A floor-standing test machine has a welded frame of 50 mm square tube, and this member closes it at the top front. It fits between two legs whose inner faces are 1100 mm apart, and carries the front edge of a 15 mm deck, with about 800 N spread along it. From the middle of its length, the deck's M6 screws come down on the centreline at 165 and 490 mm to either side. A sheet console hangs on the front face from two of its M5 bolts, 535 mm to either side at mid-height. They are put in from behind with 15 mm washers, and must allow 1.5 mm of adjustment all round. The space behind is a dry cabinet. 20 are needed a year.

I use the frame's own size, 50 x 50 x 3 tube in S235, sawn to 1100 mm, so that it welds flush to the legs. With 800 N spread over the span the bending moment is 800 x 1100 / 8 = 110 Nm. On a section modulus of 7.9 cm³ that is 14 MPa, and the sag is about 0.3 mm.

A 3 mm wall is thin for M6 threads, so the four deck holes are 9 mm for flush rivet nuts. A 0.5 mm lead-in takes the nut's small head, and the deck lies flat.

The console bolts pass only the front wall, in 8 mm holes that give an M5 bolt its 1.5 mm of float. Opposite each, the rear wall has a 17 mm hole, through which the 15 mm washer, the bolt and its key go in. The two 17 mm holes are drilled before welding: afterwards the frame's side rails run back from the legs only 15 mm from their axes, which leaves no room for a drill chuck. Drilling the other holes after welding, from one jig, keeps them in line with the deck.

The part in CadQuery (millimetres):

```python
"""Top front rail."""

import cadquery as cq

SIDES = (-1, 1)
LEAD_IN = 0.5
RIVET_NUT = {5: (7, 4.5, 12), 6: (9, 5, 15)}  # flush rivet nuts: hole, start and end of the thread
WIDTH = 1200
TUBE, TUBE_WALL, TUBE_R = 50, 3, 5
LONG_RAIL_L = WIDTH - 2 * TUBE
CONSOLE_BOLT_X = 535
BOLT_HOLE = 8
ACCESS_D = 17
DECK_SCREW_X = (-490, -165, 165, 490)


def rivet_holes(body, size, face, points):
    """Holes in a tube's wall, eased for the small heads of flush rivet nuts."""
    d = RIVET_NUT[size][0]
    return (
        body.faces(face)
        .workplane(origin=(0, 0, 0))
        .pushPoints(points)
        .cskHole(d, d + 2 * LEAD_IN, 90, depth=TUBE_WALL)
    )


def box_tube(length):
    inner = TUBE - 2 * TUBE_WALL
    bore = cq.Workplane("XY").box(length, inner, inner).edges("|X").fillet(TUBE_R - TUBE_WALL)
    return cq.Workplane("XY").box(length, TUBE, TUBE).edges("|X").fillet(TUBE_R).cut(bore)


RAIL_BOLTS = [(sx * CONSOLE_BOLT_X, 0) for sx in SIDES]
RAIL_DECK_HOLES = [(x, 0) for x in DECK_SCREW_X]

rail = box_tube(LONG_RAIL_L)
rail = rivet_holes(rail, 6, ">Z", RAIL_DECK_HOLES)
rail = (
    rail.faces("<Y")
    .workplane(origin=(0, 0, 0))
    .pushPoints(RAIL_BOLTS)
    .hole(BOLT_HOLE, TUBE_WALL)
)
# The rear wall, where a screw and its key go in.
rail = (
    rail.faces(">Y")
    .workplane(origin=(0, 0, 0))
    .pushPoints(RAIL_BOLTS)
    .hole(ACCESS_D, TUBE_WALL)
)

result = rail
```
